A drone's rotor arm folds down by 90 degrees at a hinge. This is the hinge's fixed half. x runs outward from the pin, z up from the arm's axis.

- Inner arm: aluminium octagon, 38 mm across flats, ending at x = -10, with M4 threads at x = -53 and -23 in its top and sides.
- Pin: 6 mm, level across the arm at z = -22.5.
- Moving half: a tongue 16 mm wide on the pin, and a 38.8 mm flange that butts at x = 23 when straight. Folded, its heel comes up flat to z = -22.5, reaching to x = -14, and must stop there.
- A hand nut with a coarse 42 x 2.5 mm thread, starting at x = 10, pulls the flange home.
- Lift of 118 N acts at x = 370.
- A 10 mm lead passes through.
- A transport clip seats on a low diamond on each side, midway between the screws.
- Spray and rinsing; 12,000 a year.

Lift makes 118 N x 0.370 m = 44 N m about the pin. The flange pushes back at the top of the nose, about 42 mm above the pin, so the pin pulls with about 1 kN. It runs through four walls of about 3.3 mm, but it bends, so the two beside the tongue take nearly all: 1,040 / (6 x 6.6) = 26 MPa, still modest for glass-filled nylon.

At this volume the whole shape is injection moulded, thread included. Slides form the two bores and the cheeks; only the pin hole is drilled and reamed, to 6.07 mm, so that both sides line up.

The socket grips 55 mm of the arm with a 2.3 mm wall, and six screws hold it. Narrow lands in the seat fit closely while the rest has draft, which thins the wall there to 1.6 mm near the mouth. The nose is 40 mm across under a low, blunt thread of three and a half turns. A bridge between the cheeks meets the heel at 90 degrees. Pockets core the thick block round the pin, to keep the walls even.

The model, in FreeCAD:

```python
"""Hinge yoke."""

import FreeCAD as App
import Part
from FreeCAD import Vector
from math import cos, radians, sin, sqrt, tan

DRAFT = 1
BORE_DRAFT = 0.6
M4_CLEAR = 4.5
THREAD_H = 0.9
THREAD_TIP = 0.65
THREAD_FLANK = 30
ARM_AF, ARM_CORNER = 38, 6
SEAT_PLAY, SEAT_LAND = 0.05, 7
PIN_Z = -22.5
PIN_D = 6
PIN_PLAY = 0.07
HINGE_MOUTH, HINGE_STOP, HINGE_WALL = -65, -10, 2.3
HINGE_FLAT = ARM_AF / 2 + HINGE_WALL
HINGE_SCREWS = (-53, -23)
YOKE_BACK, YOKE_FRONT, YOKE_HALF, YOKE_TOP = -6, 7.5, 23, 22
EAR_BACK, EAR_BOTTOM, EAR_T = -19, -29.5, 3
BUTT_X = 23
LOCK_D = 40
LOCK_PITCH = 2.5
LOCK_THREAD_X, LOCK_TURNS = 13.1, 3.5
NOSE_BORE = 32
THROAT_X = 4
TONGUE_HALF = 8
TONGUE_PLAY = 0.15
KNUCKLE_R = 6.5
STOP_X = (-14.5, -10.5)
EAR_POCKETS = [[(-4.6, -13), (-9.3, -5.3), (-13, -8.6), (-6.2, -15.7)], [(-8, -21.6), (-14, -21.6), (-14, -26.6), (-8, -26.6)]]
X, Y, Z = Vector(1, 0, 0), Vector(0, 1, 0), Vector(0, 0, 1)
UPRIGHT = App.Placement(Vector(), App.Rotation(X, 90))  # x, y, z to x, z, -y
ALONG_X = App.Placement(Vector(), App.Rotation(Vector(1, 1, 1), 120))  # x, y, z to y, z, x


def slope(angle):
    return tan(radians(angle))


def polar(r, angle):
    return r * cos(radians(angle)), r * sin(radians(angle))


def corners(size, about=(0, 0)):
    return [(about[0] + i * size[0] / 2, about[1] + j * size[1] / 2) for i, j in ((1, 1), (-1, 1), (-1, -1), (1, -1))]


def span(x0, x1, y0, y1):
    return [(x0, y0), (x1, y0), (x1, y1), (x0, y1)]


def outline(points, z, r=0):
    """A polygon with rounded corners."""
    points = [Vector(x, y, z) for x, y in points]
    if not r:
        return Part.makePolygon(points + points[:1])
    arcs = []
    for before, here, after in zip(points[-1:] + points[:-1], points, points[1:] + points[:1]):
        a, b = (before - here).normalize(), (after - here).normalize()
        half = a.getAngle(b) / 2
        middle = (a + b).normalize()
        reach = r / tan(half)
        arcs.append(Part.Arc(here + a * reach, here + middle * (r / sin(half) - r), here + b * reach))
    edges = []
    for arc, following in zip(arcs, arcs[1:] + arcs[:1]):
        edges += [arc.toShape(), Part.LineSegment(arc.EndPoint, following.StartPoint).toShape()]
    return Part.Wire(edges)


def inset(points, by):
    """An anticlockwise polygon with each side moved inward."""
    moved = []
    for before, here, after in zip(points[-1:] + points[:-1], points, points[1:] + points[:1]):
        a, b = (Z.cross(Vector(*q, 0) - Vector(*p, 0)).normalize() for p, q in ((before, here), (here, after)))
        corner = Vector(*here, 0) + (a + b) * (by / (1 + a.dot(b)))
        moved.append((corner.x, corner.y))
    return moved


def peg(at, way, length, d, draft=0):
    """A round boss from a point; draft narrows it along its way."""
    if draft:
        return Part.makeCone(d / 2, d / 2 - length * slope(draft), length, at, way)
    return Part.makeCylinder(d / 2, length, at, way)


def pad(points, z0, z1, r=0, draft=0, plane=App.Placement()):
    """An anticlockwise polygon raised or sunk from z0 to z1; draft narrows it toward z1."""
    base = outline(points, z0, r)
    if draft:
        by = abs(z1 - z0) * slope(draft)
        prism = Part.makeLoft([base, outline(inset(points, by), z1, r and r - by)], True, True)
    else:
        prism = Part.Face(base).extrude(Vector(0, 0, z1 - z0))
    return prism.transformed(plane.toMatrix())


def thread_ridge(root_d, height, tip, pitch, z, turns):
    """A right-handed ridge with blunt ends, whose middle starts on +x at z; with a negative height it points inward."""
    r, sunk = root_d / 2, 0.3 if height > 0 else -0.3
    base = tip / 2 + abs(height + sunk) * slope(THREAD_FLANK)
    section = [(r - sunk, z - base), (r + height, z - tip / 2), (r + height, z + tip / 2), (r - sunk, z + base)]
    section = Part.makePolygon([Vector(x, 0, h) for x, h in section + section[:1]])
    helix = Part.makeHelix(pitch, pitch * turns, r)
    helix.translate(Vector(0, 0, z))
    return Part.Wire(helix).makePipeShell([section], True, True)


def octagon(flats):
    a = flats / 2
    b = flats / sqrt(2) - a
    return [(a, -b), (a, b), (b, a), (-b, a), (-a, b), (-a, -b), (-b, -a), (b, -a)]


def round_arm(x0, x1, wall, draft=0):
    """The inner arm's section, grown by a wall, along x."""
    return pad(octagon(ARM_AF + 2 * wall), x0, x1, ARM_CORNER + wall, draft, ALONG_X)


def arm_seat(stop, mouth):
    """The room for an inner arm: a drafted socket with four straight lands that the screws draw on."""
    seat = round_arm(stop, mouth, SEAT_PLAY + 0.1, -BORE_DRAFT)
    land = Part.makeBox(abs(mouth - stop) + 2, SEAT_LAND, 2,
                        Vector(min(stop, mouth) - 1, -SEAT_LAND / 2, ARM_AF / 2 + SEAT_PLAY))
    for turn in range(0, 360, 90):
        seat = seat.cut(land.rotated(Vector(), X, turn))
    return seat


def yoke_throat():
    """The cable's way on from the end of the inner arm"""
    return round_arm(HINGE_STOP, THROAT_X, -0.7, BORE_DRAFT)


machined = True

seat, throat = arm_seat(HINGE_STOP, HINGE_MOUTH), yoke_throat()
ridge = thread_ridge(LOCK_D, THREAD_H, THREAD_TIP, LOCK_PITCH, LOCK_THREAD_X, LOCK_TURNS).transformed(ALONG_X.toMatrix())
cheek, gap = YOKE_HALF - EAR_T, TONGUE_HALF + TONGUE_PLAY

side = [(EAR_BACK, EAR_BOTTOM), (YOKE_FRONT - 0.5, EAR_BOTTOM), (YOKE_FRONT, 0), (YOKE_FRONT - 0.4, YOKE_TOP),
        (YOKE_BACK + 0.4, YOKE_TOP), (YOKE_BACK, 0), (EAR_BACK, -8)]
side = Part.makePolygon([Vector(x, -YOKE_HALF, z) for x, z in side + side[:1]])
yoke = Part.Face(side).extrude(Vector(0, 2 * YOKE_HALF, 0))
yoke = yoke.makeFillet(4.5, [e for e in yoke.Edges
                             if abs(e.CenterOfMass.z - EAR_BOTTOM) < 1e-6 and abs(e.CenterOfMass.y) < 1e-6])

pockets = [pad(span(EAR_BACK - 2, YOKE_BACK + 0.5, -cheek, cheek), EAR_BOTTOM - 1, 0, draft=DRAFT)]
for j in (-1, 1):
    pockets.append(pad(corners((8, 8.4), (0.75, j * 15.6)), EAR_BOTTOM - 1, -8, draft=DRAFT))
for i in (-0.5, 0.5):
    for j in range(-2, 3):
        pockets.append(pad(corners((3.6, 6.2), (0.75 + i * 5.6, j * 8.4)), YOKE_TOP, 8, draft=DRAFT))
for j in (-1, 1):
    for pocket in EAR_POCKETS:
        pockets.append(pad(pocket, j * YOKE_HALF, j * (YOKE_HALF - 0.8), 0.6, 3, UPRIGHT))
for pocket in pockets:
    yoke = yoke.cut(pocket)

nose = Part.makeCylinder(LOCK_D / 2, BUTT_X - YOKE_FRONT + 1, Vector(YOKE_FRONT - 1, 0, 0), X)
nose = nose.makeChamfer(0.2, [e for e in nose.Edges if abs(e.CenterOfMass.x - BUTT_X) < 1e-6])
yoke = yoke.fuse([
    pad(span(*STOP_X, -cheek - 0.5, cheek + 0.5), -9, PIN_Z, draft=BORE_DRAFT),
    round_arm(HINGE_MOUTH, YOKE_FRONT - 1, HINGE_WALL),
    round_arm(HINGE_MOUTH, HINGE_MOUTH + 6, HINGE_WALL + 0.6),
    nose,
]).removeSplitter()

# rims round the screw heads, and the diamond seat for a transport clip
rims, bores = [], []
for way in (Z, Y, -Y):
    for x in HINGE_SCREWS:
        spot = X * x + way * HINGE_FLAT
        rims.append(peg(spot, way, 0.8, 10.2, 10))
        bores.append(peg(spot, way, 0.8, 8, -10))
        bores.append(peg(spot, -way, 4, M4_CLEAR))
for j in (-1, 1):
    diamond = [(sum(HINGE_SCREWS) / 2 + x, z) for x, z in (polar(7, a) for a in range(0, 360, 90))]
    rims.append(pad(diamond, j * (HINGE_FLAT - 0.2), j * (HINGE_FLAT + 0.8), 3, plane=UPRIGHT))
yoke = yoke.fuse(rims).removeSplitter()
for bore in bores:
    yoke = yoke.cut(bore)

yoke = yoke.cut(seat).cut(throat)
yoke = yoke.cut(peg(Vector(BUTT_X, 0, 0), -X, BUTT_X - THROAT_X, NOSE_BORE, DRAFT))
yoke = yoke.fuse(ridge).removeSplitter()
yoke = yoke.cut(pad(span(-KNUCKLE_R - 0.5, BUTT_X + 2, -gap, gap), -12, EAR_BOTTOM - 1, draft=-BORE_DRAFT))
if machined:
    yoke = yoke.cut(peg(Vector(0, -YOKE_HALF, PIN_Z), Y, 2 * YOKE_HALF, PIN_D + PIN_PLAY))

result = yoke.removeSplitter()
Part.show(result)
```
